A painter sets a spray gun's paint flow with a threaded knob, and this piece keeps the setting from drifting as the gun is handled. It runs on the knob's M10 x 1 stem and is jammed by hand against the end face of a fixed bush, 12.5 mm across, with an M10 hole. Taking that face as datum, the knob's head, 14.8 mm across, begins at 5.2 mm when the knob is screwed fully in, and at 7.4 mm when it is backed out for the greatest flow. The stem's thread stops 1.5 mm short of the head, at a thinner neck. The piece has to stay on the stem at every setting and be gripped by gloved fingers wet with paint. 50,000 are made a year.

The space between bush and knob head shrinks to 5.2 mm, so the ring is 5 mm thick and stays free to turn even with the knob shut. That gives five pitches of M10 x 1. With the knob shut, the neck under its head reaches 1.3 mm into the ring and leaves 3.7 pitches engaged, still enough for a finger-tight jam.

Its outside is 14.8 mm, the same as the knob's head, so the two feel like one handle. Eighteen straight flutes, 1.3 mm wide and 0.45 mm deep, give grip with wet gloves. They come with the drawn C360 brass bar, so the lathe only has to face, chamfer, bore, thread and part off. Chamfers at both ends take away the flutes' sharp corners. Tumbling and chrome plating leave a surface that wipes clean.

The model, in FreeCAD:

```python
"""Lock ring. The bush's end face, the brief's datum, is at z = 10, and z runs on toward the knob's head."""

import math
import FreeCAD as App
import Part
from FreeCAD import Vector

M10_D = 10
FLUTE_COUNT, FLUTE_WIDTH, FLUTE_DEPTH = 18, 1.3, 0.45
FLUID_BUSH_END = 10
LOCK_FACE = 15
KNOB_D = 14.8
LOCK_RING = [(13.8, FLUID_BUSH_END), (KNOB_D, FLUID_BUSH_END + 0.5), (KNOB_D, LOCK_FACE - 0.4), (14, LOCK_FACE)]
LOCK_RING_IN = [(M10_D, FLUID_BUSH_END), (M10_D, LOCK_FACE)]


def flute_corners(r, count, width, depth):
    """The corners of straight flutes with 45 degree flanks in a circle of radius r."""
    floor = width / 2 - depth
    scale = r / math.hypot(r, width / 2)
    lip_x, lip_y = r * scale, width / 2 * scale
    flute = [(lip_x, -lip_y), (r - depth, -floor), (r - depth, floor), (lip_x, lip_y)]
    corners = []
    for k in range(count):
        c, s = math.cos(2 * math.pi * k / count), math.sin(2 * math.pi * k / count)
        corners += [Vector(x * c - y * s, x * s + y * c, 0) for x, y in flute]
    return corners


corners = flute_corners(KNOB_D / 2, FLUTE_COUNT, FLUTE_WIDTH, FLUTE_DEPTH)
flutes = Part.Face(Part.makePolygon(corners + corners[:1])).extrude(Vector(0, 0, LOCK_FACE))

profile = [Vector(d / 2, 0, z) for d, z in LOCK_RING + LOCK_RING_IN[::-1]]
ring = Part.Face(Part.makePolygon(profile + profile[:1])).revolve(Vector(0, 0, 0), Vector(0, 0, 1), 360)
ring = ring.common(flutes)

result = ring
Part.show(result)
```
